A laser scanner looks out of a slot in our robot's nose, and the slot's sheet-metal roof needs holding up at the front. Two posts do it.

Take the scanner's axis, at the slot's floor, as the datum. The posts stand 24 mm to either side of it and 40 mm astern. The floor is a 3 mm deck and the roof a 1.5 mm sheet, 48 mm apart, each with a 4.5 mm hole on the post's axis for an M4 x 8 screw. The roof carries a 0.7 kg computer, and must not sag onto the scanner, whose top is 4 mm below it.

The scanner sees everything except the 90° straight astern, and the posts must stay wholly inside that blind quarter. They are visible from outside and get wiped with disinfectant. 600 a year.

The load is a few newtons, so sight and looks decide, not strength. A plain round post of 6061 bar, 16 mm across, is faced to 48 mm and tapped at both ends; how its bare surface stands wiping is to be tested.

Its axis lies 31° off straight astern as the scanner sees it, at 46.6 mm. An 8 mm radius adds 9.9°, so the outer edge is at 41°, inside the 45° limit.

The M4 threads are 9 mm deep. The screws reach 5 mm in through the deck and 6.5 mm in through the roof, so neither bottoms. Both ends are alike, with 0.5 mm chamfers, so the post can't go in upside down.

The model, in build123d:

```python
"""Slot post. Its origin lies on its own axis, at the slot's floor; z runs up."""

import math
from build123d import *

SLOT_H = 48
EDGE = 0.5  # chamfer of turned ends
POST_TAP = (4, 9, 12)
SLOT_POST_D = 16
ON = (Align.CENTER, Align.CENTER, Align.MIN)


def tan(degrees):
    return math.tan(math.radians(degrees))


def turned(profile):
    """The half section through (radius, z) points, to revolve about z."""
    with BuildSketch(Plane.XZ) as section:
        with BuildLine():
            Polyline(*profile, close=True)
        make_face()
    return section.sketch


def tapped(d, depth, core_depth):
    """A blind tapped hole that goes down from z = 0, with its drill's point."""
    core = (d - {3: 0.5, 4: 0.7, 5: 0.8, 6: 1, 8: 1.25}[d]) / 2
    with BuildPart() as hole:
        revolve(turned([(0, 0), (d / 2, 0), (d / 2, -depth), (core, -depth), (core, -core_depth), (0, -core_depth - core / tan(59))]), Axis.Z)
    return hole.part


with BuildPart() as post:
    Cylinder(SLOT_POST_D / 2, SLOT_H, align=ON)
    chamfer(post.edges().filter_by(GeomType.CIRCLE), EDGE)
    with Locations(Pos(0, 0, SLOT_H), Rot(180, 0, 0)):
        add(tapped(*POST_TAP), mode=Mode.SUBTRACT)

result = post.part
```
